Porters in gloves lift a trunk by one of these at each end, with up to 700 N upward on each. It is held by two steel pegs, 7 mm in diameter and 156 mm apart on a level line, standing out from the end wall. A steel bridge 24 mm long covers each peg, with an opening 36 mm wide and 19.8 mm high, rounded at the top. At rest the handle may stand out no more than 45 mm, including a wrapping of 5 mm cord round the grip; when lifted it must give 30 mm of finger room. Rain is occasional. The yearly need is 400.

Lying close and giving finger room conflict, unless the handle can move. I cut it from 8 mm sole leather with a slot at each end, 9 mm wide, that lets the end slide 10 mm on its peg. The grip is formed to a 250 mm radius and bows out further when pulled. I estimate 33 mm of room, still to be tested.

Between peg and middle there are then 89 mm of leather over 78 mm of span. Lifted into a vee, it rises about 43 mm, and each side pulls 350 x 89/43 = 724 N. The grip, 16 x 8 mm, sees 5.7 MPa. The ends widen to 30 mm, which leaves 21 mm of leather beside the slot and still passes the bridge. Beyond the slot 23 mm remain against tearing: 724 / (2 x 23 x 8) = 2.0 MPa.

The model, in CadQuery:

```python
"""Handle. The origin lies on the face of the end wall, midway between the pegs: x runs up, y along the line of the pegs, z out from the wall."""

from math import cos, radians, sin
import cadquery as cq

HANDLE_Y = 78
HANDLE_T = 8
HANDLE_BOW = 250
HANDLE_ANGLE = 13
HANDLE_END = 60
HANDLE_SLIDE = 10  # each end slides in so far as the grip is lifted
HANDLE_RISE = HANDLE_BOW * (1 - cos(radians(HANDLE_ANGLE))) + HANDLE_END * sin(radians(HANDLE_ANGLE)) + HANDLE_T / 2
PEG_D = 7


def strip(width, thick):
    """Leather of that width along x, bent in the yz plane about the origin."""
    s, c = sin(radians(HANDLE_ANGLE)), cos(radians(HANDLE_ANGLE))
    inner, outer = HANDLE_BOW - thick / 2, HANDLE_BOW + thick / 2
    return (
        cq.Workplane("YZ")
        .moveTo(-outer * s, outer * c)
        .threePointArc((0, outer), (outer * s, outer * c))
        .lineTo(inner * s, inner * c)
        .threePointArc((0, inner), (-inner * s, inner * c))
        .close()
        .extrude(width / 2, both=True)
    )


peg = (HANDLE_Y - HANDLE_BOW * sin(radians(HANDLE_ANGLE))) / cos(radians(HANDLE_ANGLE))

slot = (
    cq.Workplane("XY")
    .center(0, peg + HANDLE_SLIDE / 2)
    .slot2D(HANDLE_SLIDE + PEG_D + 2, PEG_D + 2, 90)
    .extrude(HANDLE_T, both=True)
)
end = (
    cq.Workplane("XY")
    .moveTo(0, 0)
    .lineTo(8, 0)
    .lineTo(8, 5)
    .sagittaArc((15, 15), 1)
    .lineTo(15, HANDLE_END - 10)
    .sagittaArc((6, HANDLE_END), -2.5)
    .lineTo(0, HANDLE_END)
    .mirrorY()
    .extrude(HANDLE_T / 2, both=True)
    .cut(slot)
    .translate((0, 0, HANDLE_BOW))
    .rotate((0, 0, 0), (1, 0, 0), -HANDLE_ANGLE)
)

grip = (
    strip(16, HANDLE_T)
    .union(end)
    .union(end.rotate((0, 0, 0), (0, 0, 1), 180))
    .translate((0, 0, HANDLE_RISE - HANDLE_BOW))
)

result = grip
```
